This block joins a robot's steering pin to its wheel shaft and turns with both. Datum: pin axis at ground level; x out to the wheel, y away from the robot's middle, z up.

- Steering pin: flange 62 x 6 mm seated at z 178, pilot 26 x 3 below it, four M6 on a 46 circle, 45° off a 6 mm stop dowel. The dowel stands at radius 30, 137.5° from x toward -y.
- Above the flange, a fixed housing, 62 across, starts at z 185.
- Shaft: 25 mm, axis at y -20, z 160, flats 22 apart above and below, from x 24 outward. A spacer meets the block at x 58. A loose clamp pulls the shaft up with four M6 at x 32 and 51, y -2 and -38.
- A 7 mm cable with a 14 mm plug passes from shaft to pin.
- The body leaves R41.8 about the pin up to z 205, open toward the wheel.

Loads at x 130: 590 N up, with 620 N along y or 470 N along x at the ground; 35 N m about the shaft. Mud and rain; 50 a year.

The room is round, so the block is too: R40 about the pin, 1.8 mm clear of the body, from z 130 to 204. A neck 50 mm wide runs out to the spacer at x 58. I mill it from 7075, because much of it is cut away and what remains is thin, and paint it.

The shaft lies in a slot 25.06 mm wide, open below, with its upper flat against the roof at z 171. The clamp's pocket ends at z 149.5, half a millimetre above the lower flat, so the clamp bites the shaft and not the block. If one flat took all 35 N m over its 34 mm, the edge pressure would be about 45 MPa.

On top, a cup of R34 surrounds flange and housing and shields the joint from splashes; a 6 mm drain empties it. A channel 15 mm wide lets the plug pass up to the pin. The round wall beside the clamp stops where it is still 2 mm thick.

CAD program (CadQuery, mm):

```python
"""Knuckle mirrored."""

import math
import cadquery as cq

TYRE_D = 320
WHEELBASE = 500
AXLE_Z = TYRE_D / 2
KING_Y = 270
TRAIL = KING_Y - WHEELBASE / 2
SLIP = 0.06
LEAD = 0.5
PITCH = {3: 0.5, 4: 0.7, 5: 0.8, 6: 1, 8: 1.25}
CORE = {3: 2.5, 4: 3.3, 5: 4.2, 6: 5, 8: 6.8}
CORNER_R = 40
FLOOR_Z = 130
KNUCKLE_TOP, NECK_X, NECK_W, NECK_R, NECK_SLOPE = 204, 58, 50, 10.5, 12
NECK_CORNER = 2
NECK_BLEND_X = 28  # from here the back of the neck runs into the round
CUP_R, CUP_Z = 34, 178
DRAIN_D, DRAIN_R, DRAIN_AT = 6, 30.5, 227.5  # keeps water off the kingpin's seal
WELL_Z, CHANNEL, CHANNEL_R = 152, ((4, 11), (18, 19)), 7.5  # way of the wheel's cable and its plug
CLAMP_X = 16
CLAMP_R = 6.5
CLAMP_GAP = 0.5
CLAMP_SCREW_X = (32, 51)
CLAMP_SCREW_SPAN = 36
CLAMP_CORNER, CLAMP_WALL_X = 10, 42  # the wall beside the clamp ends here, where it is still 2 mm thick
KING_PILOT = (26, 3)
KING_SCREW_R = 23
KING_SCREW_THREAD = 12
CLAMP_THREAD = 14
STOP_AT = 137.5
STOP_R = 30
STOP_HOLE = 5.97
STOP_SEAT = 10
SHAFT_D = 25
SHAFT_FLATS = 22


def polar(r, angle):
    return r * math.cos(math.radians(angle)), r * math.sin(math.radians(angle))


def circle_of(r, count, start=0):
    return [polar(r, start + k * 360 / count) for k in range(count)]


def face_up(z):
    return cq.Workplane("XY", origin=(0, 0, z))


def tapped(d, depth, points, z, way=-1):
    """Blind tapped holes from z, down or up (way = 1), with their tap drill three pitches deeper."""
    end = depth + 3 * PITCH[d]
    return (
        face_up(z)
        .pushPoints(points).circle(d / 2).extrude(way * depth)
        .pushPoints(points).circle(CORE[d] / 2).extrude(way * end)
    )


SHAFT_TOP, SHAFT_BOTTOM = AXLE_Z + SHAFT_FLATS / 2, AXLE_Z - SHAFT_FLATS / 2
KING_SCREWS = circle_of(KING_SCREW_R, 4, STOP_AT - 45)
CLAMP_SCREWS = [(x, TRAIL + s * CLAMP_SCREW_SPAN / 2) for x in CLAMP_SCREW_X for s in (-1, 1)]


def knuckle_block():
    front, back = TRAIL - NECK_W / 2, TRAIL + NECK_W / 2
    tangent = math.degrees(math.atan2(back, NECK_BLEND_X) + math.acos(CORNER_R / math.hypot(NECK_BLEND_X, back)))
    # the fillet between the round and the front of the neck
    fillet_at = math.degrees(math.asin((front - NECK_R) / (CORNER_R + NECK_R)))
    fillet_x = polar(CORNER_R + NECK_R, fillet_at)[0]
    return (
        face_up(FLOOR_Z)
        .moveTo(NECK_X, front)
        .lineTo(NECK_X, back)
        .lineTo(NECK_BLEND_X, back)
        .lineTo(*polar(CORNER_R, tangent))
        .threePointArc(polar(CORNER_R, (tangent + fillet_at + 360) / 2), polar(CORNER_R, fillet_at))
        .tangentArcPoint((fillet_x, front), relative=False)
        .close()
        .extrude(KNUCKLE_TOP - FLOOR_Z)
        .edges("|Z and >X")
        .fillet(NECK_CORNER)
    )


def clamp_pocket():
    front = TRAIL - NECK_W / 2
    return (
        face_up(FLOOR_Z)
        .polyline([(CLAMP_X, front), (CLAMP_WALL_X, front), (CLAMP_WALL_X, front - NECK_R), (80, front - NECK_R), (80, 60), (CLAMP_X, 60)])
        .close()
        .extrude(SHAFT_BOTTOM + CLAMP_GAP - FLOOR_Z)
        .edges("|Z").edges("<X").edges("<Y")
        .fillet(CLAMP_CORNER)
    )


def shaft_slot():
    y0, y1 = (TRAIL + s * (SHAFT_D + SLIP) / 2 for s in (-1, 1))
    return (
        face_up(FLOOR_Z)
        .polyline([(CLAMP_X, y0), (80, y0), (80, y1), (CLAMP_X, y1)])
        .close()
        .extrude(SHAFT_TOP - FLOOR_Z)
        .edges("|Z and <X")
        .fillet(CLAMP_R)
    )


def cable_well():
    (ax, ay), (bx, by) = CHANNEL
    length = math.hypot(bx - ax, by - ay) + 2 * CHANNEL_R
    angle = math.degrees(math.atan2(by - ay, bx - ax))
    channel = (
        face_up(WELL_Z)
        .center((ax + bx) / 2, (ay + by) / 2)
        .slot2D(length, 2 * CHANNEL_R, angle)
        .extrude(CUP_Z - WELL_Z)
    )
    return face_up(WELL_Z).circle((KING_PILOT[0] + SLIP) / 2).extrude(CUP_Z - WELL_Z).union(channel)


def make_knuckle():
    """The opposite hand, for front left and rear right, with y toward the robot's middle; it is mirrored below. A round block, with the neck that grips the wheel shaft."""
    slope = (
        cq.Workplane("XZ")
        .polyline([(NECK_X - NECK_SLOPE - 1, KNUCKLE_TOP + 1), (NECK_X + 1, KNUCKLE_TOP + 1), (NECK_X + 1, KNUCKLE_TOP - NECK_SLOPE - 1)])
        .close()
        .extrude(60, both=True)
    )
    return (
        knuckle_block()
        .cut(slope)
        .copyWorkplane(face_up(KNUCKLE_TOP))
        .cskHole(2 * CUP_R, 2 * (CUP_R + LEAD), 90, depth=KNUCKLE_TOP - CUP_Z)
        .cut(cable_well())
        .cut(clamp_pocket())
        .cut(shaft_slot())
        .cut(tapped(6, KING_SCREW_THREAD, KING_SCREWS, CUP_Z))
        .cut(tapped(6, CLAMP_THREAD, CLAMP_SCREWS, SHAFT_BOTTOM + CLAMP_GAP, way=1))
        .copyWorkplane(face_up(CUP_Z))
        .pushPoints([polar(STOP_R, STOP_AT)])
        .hole(STOP_HOLE, STOP_SEAT)
        .pushPoints([polar(DRAIN_R, DRAIN_AT)])
        .hole(DRAIN_D, CUP_Z - FLOOR_Z)
    )


def make_knuckle_mirrored():
    return make_knuckle().mirror("XZ")


result = make_knuckle_mirrored()
```
